This hook hangs a spring balancer from a closed overhead eye of 12 mm round bar, indoors in damp air, and must bear 1,185 N: 1,100 N from the tool side plus 85 N for the unit itself. If the main spring breaks, it must also bear the fall arrest's blow of 4.5 kN. Measured from the hook's flat foot, which turns 0.5 mm above the casing, a 16 mm swivel shaft rises 16.5 mm on the load line and is held by a 5 mm cross rivet at 9.5 mm, with a grip of 22 mm. A sprung latch, 14.6 mm wide inside, pivots on a 4 mm rivet 10 mm to the side of that line and 29 mm up, swings 45° inward and shuts against the hook's nose 18 mm to the side and 60 mm up; its spring, 9 mm in bore and 4.6 mm long, sits round the pivot beside one cheek, and 4,000 hooks are needed a year.

Socket, bow and latch lug differ in thickness, so I forge them as one piece in C45 with a flat parting and 7° draft (5° on the latch lug's small bosses), then quench, temper and zinc-plate it.

The top of the bowl lies on the shaft's axis, so the pull runs straight into the socket. The bowl is 29 mm wide, and the bare throat of about 23 mm leaves room for the 12 mm bar beside the open latch.

The back of the bow is about 19.4 mm deep, with an 8 mm web. There 1,185 N x 24 mm = 28 N m, and over 8 x 19.4²/6 = 500 mm³ that is 57 N/mm² before curvature, low for this steel. The fall arrest's blow of 4,500 N makes it 108 N m and 215 N/mm²; times about 1.4 for the curvature, plus 29 N/mm² of plain tension, that is some 330 N/mm² at the inner edge, still under the 430 N/mm² at which quenched and tempered C45 of this thickness yields. The inner edge, which is in tension and carries the bar, thickens to 13 mm.

The socket is bored 16 mm and 17 deep. Flats 22 mm apart seat the rivet heads. The latch lug is 6 mm thick but off centre, which leaves 4.8 mm on one side for the spring.

The part in CadQuery (millimetres):

```python
"""Top hook."""

import math
import cadquery as cq

FORGE_DRAFT = 7
SWIVEL_D = 16
TOP_ROWS = [(5, 18, -10.5, 18, 13, 9), (4, 30, -12.5, 29, 13, 8), (1.5, 44, -16, 39, 13, 8), (-6, 54, -26, 48, 13, 8), (-13, 62.5, -33, 60, 13, 8),
            (-14.5, 73, -33.5, 77, 13, 8), (-9.5, 81, -23, 93, 13, 8), (0, 84.5, -2, 100.5, 13, 8), (9.5, 81, 18, 93, 12, 8),
            (14.5, 73, 26.5, 77, 11, 7.5), (17, 62, 28, 65, 9, 7), (23, 54.5, 30.5, 61.5, 7, 7), (31, 52.5, 34, 59, 6, 6), (34, 53.5, 35.5, 57, 3, 3)]
SOCKET_D, SOCKET_L, SOCKET_DEPTH, RIVET_Z, RIVET_D, RIVET_GRIP = 25.5, 21.5, 17, 9.5, 5, 22
TOP_LATCH = dict(pivot=(10, 29), t=1.2, width=17, rivet=4, lug=(2.5, 3.5))


def outline(corners):
    """A face through corners (x, y) or (x, y, radius)."""
    points = [c[:2] for c in corners]
    face = cq.Sketch().polygon(points + points[:1])
    for x, y, r in (c for c in corners if len(c) == 3):
        face = face.reset().vertices(cq.selectors.NearestToPointSelector((x, y, 0))).fillet(r)
    return face.reset()


def horn(rows):
    """A hook's forged bow, lofted through its rows; both sides lean in from the parting by the draft."""
    sections = []
    for x0, z0, x1, z1, bead, web in rows:
        inner, across, edges = cq.Vector(x0, 0, z0), cq.Vector(x1 - x0, 0, z1 - z0), []
        heights = [(0, 0), (0.07, 0.7 * bead), (0.24, bead), (0.5, web), (0.76, web), (0.93, 0.7 * web), (1, 0)]
        lean = across.normalized() * math.tan(math.radians(FORGE_DRAFT))
        for side in (1, -1):
            out = cq.Vector(0, side, 0)
            edges.append(cq.Edge.makeSpline([inner + across * f + out * (t / 2) for f, t in heights],
                                            tangents=[(lean + out) * (0.4 * bead), (lean - out) * (0.4 * web)],
                                            parameters=list(range(7)), scale=False))
        sections.append(cq.Wire.assembleEdges(edges))
    return cq.Workplane(obj=cq.Solid.makeLoft(sections))


def latch_lug(corners, lug, pivot, rivet, width, t):
    """The web that carries a latch; a boss on each side fills the latch, and one is the spring's arbor."""
    face = outline(corners)
    web = (
        cq.Workplane("XZ").placeSketch(face).extrude(lug[0], taper=FORGE_DRAFT)
        .union(cq.Workplane("XZ").placeSketch(face).extrude(-lug[1], taper=FORGE_DRAFT))
        .faces("|Y").edges().fillet(1.2)
    )
    foot, top, high = rivet / 2 + 1.45, rivet / 2 + 0.85, width / 2 - t - 0.3
    boss = (
        cq.Workplane("XY", origin=(pivot[0], 0, pivot[1]))
        .polyline([(0, -high), (top, -high), (foot, 0), (top, high), (0, high)]).close()
        .revolve(360, (0, 0, 0), (0, 1, 0))
    )
    return web.union(boss)


x, z = TOP_LATCH["pivot"]
socket = (
    cq.Workplane("XZ")
    .placeSketch(outline([(0, 0), (SOCKET_D / 2, 0), (SOCKET_D / 2, SOCKET_L, 1.5), (0, SOCKET_L + 1.5)]))
    .revolve(360, (0, 0, 0), (0, 1, 0))
    .rotate((0, 0, 0), (0, 0, 1), 45)
)
hook = horn(TOP_ROWS).union(socket).union(
    latch_lug([(-3, SOCKET_L - 4, 2), (x - 1, SOCKET_L - 4, 2), (x + 5, z, 5), (0, z + 16, 2)], **TOP_LATCH)
)

# the rivet's seats
seat = (
    cq.Workplane("XY", origin=(0, 0, RIVET_Z))
    .polyline([(0, RIVET_GRIP / 2), (4.6, RIVET_GRIP / 2), (6.6, RIVET_GRIP / 2 + 2.5), (0, RIVET_GRIP / 2 + 2.5)]).close()
    .revolve(360, (0, 0, 0), (0, 1, 0))
)
hook = hook.cut(seat).cut(seat.mirror("XZ"))

hook = hook.cut(cq.Workplane("XY").circle(SWIVEL_D / 2).extrude(SOCKET_DEPTH))
for at, d in (((0, RIVET_Z), RIVET_D), (TOP_LATCH["pivot"], TOP_LATCH["rivet"])):
    hook = hook.cut(cq.Workplane("XZ").moveTo(*at).circle(d / 2 + 0.05).extrude(SOCKET_D, both=True))

result = hook
```
